A small screw terminal is used six times in each contactor: four for signal contacts, two for the coil supply. That makes 30,000 a year.

It stands upright between two plastic cheeks 7.6 mm apart, each with a groove 2.1 to 2.2 mm wide and 0.4 mm deep for its edges. Take the contact bridge's centre as datum. A silver contact tip, 3 mm in diameter, is welded to the rear face 6 mm from it. An M3 x 6 screw with a 7 mm washer clamps a wire of up to 2.5 mm² from the front, 15 mm from the datum. The matching terminal on the other side of the bridge is a mirror image about the datum, and the two must stay at least 7 mm apart.

It carries 6 A. The screw will be tightened many times, and there is no room for a loose nut.

At 30,000 a year a progressive die pays, and one stamping serves both uses. Brass conducts well enough, forms well and takes a thread: beside the screw hole, (8.4 - 3) x 2 = 10.8 mm² carries 6 A at under 0.6 A/mm².

The strip is 2 mm thick and 8.4 mm wide, so its edges fill the grooves and the cheeks stop it turning with the screw. Two millimetres would give M3 only four turns of thread. The die therefore extrudes a collar 1.2 mm high to the rear and a forming tap threads it, which gives 3.2 mm, or more than six turns, with no nut. The collar is 4 mm across. At 5 mm it would be too thick to extrude: around the tap's 2.8 mm hole it would need 0.785 x (5² - 2.8²) x 1.2 = 16.2 mm³ of brass, while the hole yields at most 0.785 x 2.8² x 2 = 12.3 mm³. At 4 mm it needs only 0.785 x (4² - 2.8²) x 1.2 = 7.7 mm³ and keeps the full height of thread.

The plate starts 3.8 mm from the datum. That leaves 7.6 mm to its twin and 0.7 mm of brass beyond the contact tip. It ends 4.5 mm past the screw, so the 7 mm washer lies fully on metal.

The part in CadQuery (millimetres):

```python
"""NC terminal."""

import cadquery as cq

NC_Z = 15
TERMINAL_W, TERMINAL_T, TERMINAL_IN, TERMINAL_OVER, TERMINAL_COLLAR = 8.4, 2, 3.8, 4.5, 1.2
TERMINAL_COLLAR_D = 4  # the brass from the hole must fill it

screw = NC_Z

result = (
    cq.Workplane("XY")
    .moveTo(0, (TERMINAL_IN + screw + TERMINAL_OVER) / 2)
    .rect(TERMINAL_W, screw + TERMINAL_OVER - TERMINAL_IN)
    .extrude(TERMINAL_T)
    .moveTo(0, screw)
    .circle(TERMINAL_COLLAR_D / 2)
    .extrude(-TERMINAL_COLLAR)
    .cut(
        cq.Workplane("XY", origin=(0, screw, -TERMINAL_COLLAR))
        .circle(3 / 2)
        .extrude(TERMINAL_T + TERMINAL_COLLAR)
    )  # M3
)
```
